- Covers a folding drone arm: it holds the motor down and the motor's leads in. A service bench must be able to take it off.
- Datum: hinge axis, x along the arm, z from the ground.
- Lower half: meets it at z 20.8, 4.7 mm wide along the arm. A 5.4 mm sleeve round the hinge rises to z 22.8.
- Body: a fixed face at z 22.85 over the hinge, past which the arm swings 118°.
- Motor: 7 mm can at x 19.1, top at z 27.3, with a 2.5 mm boss and turning shaft. The propeller's hub begins at z 28.1, 2.4 mm across; its blades pass above z 30.
- Clip on the lower half: a loop 4 mm wide, inner face 4.55 mm beyond the motor axis, eye 1.6 mm wide with its top at z 23.2.
- Two 0.5 mm leads come along the arm and round the sleeve, leaving between 140° and 360°.
- Full thrust: 0.2 N upward at the motor. Yearly: 400,000.

The motor pulls upward in flight, so the cap must stop it from above while leaving shaft and hub free. Its rim is 0.9 mm thick and has a 5.8 mm mouth, which overlaps the 7 mm can by 0.6 mm all round. The rim stands 0.15 mm above the can, so the halves always close.

At the hinge an eye of 5.48 mm drops over the sleeve. The root ends at z 22.8, 0.05 mm below the body's face, which then keeps this end down without a fastener. At the far end a flat carries a ramped barb, 0.32 mm high. The loop rides over it and catches at z 23.05, with 0.15 mm to spare under the eye's top.

Along the arm a channel 2.5 mm wide takes both leads. Round the sleeve it becomes a groove 0.9 mm high, open at the side where the leads leave. The piece is injection moulded in ABS, with about 1 mm of wall round the can. The band at the seam is thicker, 1.5 mm, and so is the solid rib on the arm's side, 1.8 mm at its middle, which may show a slight sink mark.

CAD program (CadQuery, mm):

```python
"""Arm top A."""

from math import cos, radians, sin
import cadquery as cq

ARM_L = 19.1
WALL, LEDGE = 1.1, 0.9
SEAM = 20.8
ARM_HIGH = 22.8
ARM_W = 4.7
ROOT_R = 3.9
SLEEVE = 5.4
WIRE_GATE = (140, 360)                         # the leads' groove round the sleeve is open between these angles
MOTOR_D = 7
MOTOR_TOP = 27.3
CAN_BORE, MOTOR_PLAY = MOTOR_D + 0.1, 0.15     # the can stands on a ledge in the cup, under the cap's rim
POD_D, POD_TOP, POD_MOUTH = 9.1, MOTOR_TOP + MOTOR_PLAY + LEDGE, 5.8
BAND_D = 10.2
BAND_HIGH = 21.9
RIB_OUT = 5.5
CLIP_W = 4
CLIP_EYE = 1.6
CLIP_IN = POD_D / 2
CLIP_CATCH = 23.2
CLIP_BARB = 0.32
CLIP_ROOM = 0.15                               # between the barb and the top of the loop's eye, so that any two halves latch


def polar(r, degrees):
    return r * cos(radians(degrees)), r * sin(radians(degrees))


def rectangle(x0, x1, y0, y1):
    return [(x0, y0), (x1, y0), (x1, y1), (x0, y1)]


def set_in(points, by):
    """An anticlockwise polygon with every side moved inward."""
    corners = [cq.Vector(*p) for p in points]
    normals = [cq.Vector(0, 0, 1).cross((b - a).normalized()) for a, b in zip(corners, corners[1:] + corners[:1])]
    return [p + (m + n) * (by / (1 + m.dot(n))) for p, m, n in zip(corners, normals[-1:] + normals[:-1], normals)]


def prism(points, *levels):
    """A drafted prism on a polygon. Each level is a height, and how far the sides stand in there."""
    wires = [cq.Wire.makePolygon([p + cq.Vector(0, 0, z) for p in set_in(points, by)], close=True) for z, by in levels]
    return cq.Workplane(obj=cq.Solid.makeLoft(wires, True))


def turned(*profile):
    """A solid of revolution about z, through (radius, height) points."""
    return cq.Workplane("XZ").polyline(profile).close().revolve(360, (0, 0, 0), (0, 1, 0))


def cone(z0, d0, z1, d1):
    return turned((0, z0), (d0 / 2, z0), (d1 / 2, z1), (0, z1))


def arm_bar(z0, z1, edge):
    """Half an arm with its root: full size at z0, the seam, with a bevelled edge at z1."""
    bar = prism(rectangle(0, ARM_L, -ARM_W / 2, ARM_W / 2), (z0, 0), (z1 - edge, 0.03), (z1, edge + 0.03))
    root = turned((0, z0), (ROOT_R, z0), (ROOT_R - 0.02, z1 - 0.2), (ROOT_R - 0.2, z1), (0, z1))
    return bar.union(root)


def lead_channel(z0, z1):
    return prism(rectangle(0, ARM_L - 2, WALL - ARM_W / 2, ARM_W / 2 - WALL), (z0, 0), (z1, 0.05))


def clip_barb():
    """On the cap's flat. The loop rides up its ramp, and a fingernail lifts it off again."""
    flat, catch = ARM_L + CLIP_IN, CLIP_CATCH - CLIP_ROOM
    return (
        cq.Workplane("XZ")
        .polyline([(flat - 0.2, SEAM), (flat - 0.02, SEAM), (flat + CLIP_BARB, catch - 0.6), (flat + CLIP_BARB, catch), (flat - 0.2, catch)])
        .close()
        .extrude(CLIP_EYE / 2 - 0.1, both=True)
    )


def cap_room():
    """The inside of an arm top: the motor's room, the lead channel, the eye for the sleeve."""
    r, eye, (first, last) = CAN_BORE / 2, SLEEVE / 2 + 0.04, WIRE_GATE
    motor = turned((0, SEAM), (r + 0.2, SEAM), (r + 0.04, SEAM + 0.3), (r - 0.02, MOTOR_TOP + MOTOR_PLAY), (0, MOTOR_TOP + MOTOR_PLAY))
    gate = [(0, 0), *[polar(ROOT_R + 0.3, first + (last - first) * k / 8) for k in range(9)]]
    return (
        motor.translate((ARM_L, 0, 0))
        .union(lead_channel(SEAM, ARM_HIGH - WALL))
        .union(turned((0, SEAM), (eye + 0.2, SEAM), (eye + 0.01, SEAM + 0.3), (eye, ARM_HIGH), (0, ARM_HIGH)))
        .union(prism(gate, (SEAM, 0), (ARM_HIGH - WALL, 0)))
    )


def make_arm_top_a():
    pod = turned((0, SEAM), (BAND_D / 2, SEAM), (BAND_D / 2 - 0.03, BAND_HIGH - 0.3), (POD_D / 2, BAND_HIGH + 0.2), (POD_D / 2 - 0.08, POD_TOP - 0.3),
                 (POD_D / 2 - 0.4, POD_TOP), (0, POD_TOP))
    rib = prism(rectangle(-RIB_OUT + 0.1, -2, -2, 2), (ARM_HIGH - 0.5, 0), (POD_TOP - 0.4, 0.12), (POD_TOP - 0.1, 0.4))
    clip = prism(rectangle(2, CLIP_IN + 0.2, -CLIP_W / 2, CLIP_W / 2), (SEAM, 0), (POD_TOP - 0.4, 0.1), (POD_TOP - 0.1, 0.4))
    mouth = cone(MOTOR_TOP - 0.1, POD_MOUTH, POD_TOP + 0.1, POD_MOUTH + 0.2)
    flat = prism(rectangle(ARM_L + CLIP_IN - 0.02, ARM_L + 8, -CLIP_W / 2 - 0.1, CLIP_W / 2 + 0.1), (SEAM, 0), (POD_TOP, -0.07))       # the flat for the clip
    return (
        arm_bar(SEAM, ARM_HIGH, 0.5)
        .union(pod.translate((ARM_L, 0, 0)))
        .union(rib.translate((ARM_L, 0, 0)))
        .union(clip.translate((ARM_L, 0, 0)))
        .cut(mouth.translate((ARM_L, 0, 0)))
        .cut(cap_room())
        .cut(flat)
        .union(clip_barb())
    )


result = make_arm_top_a()
```
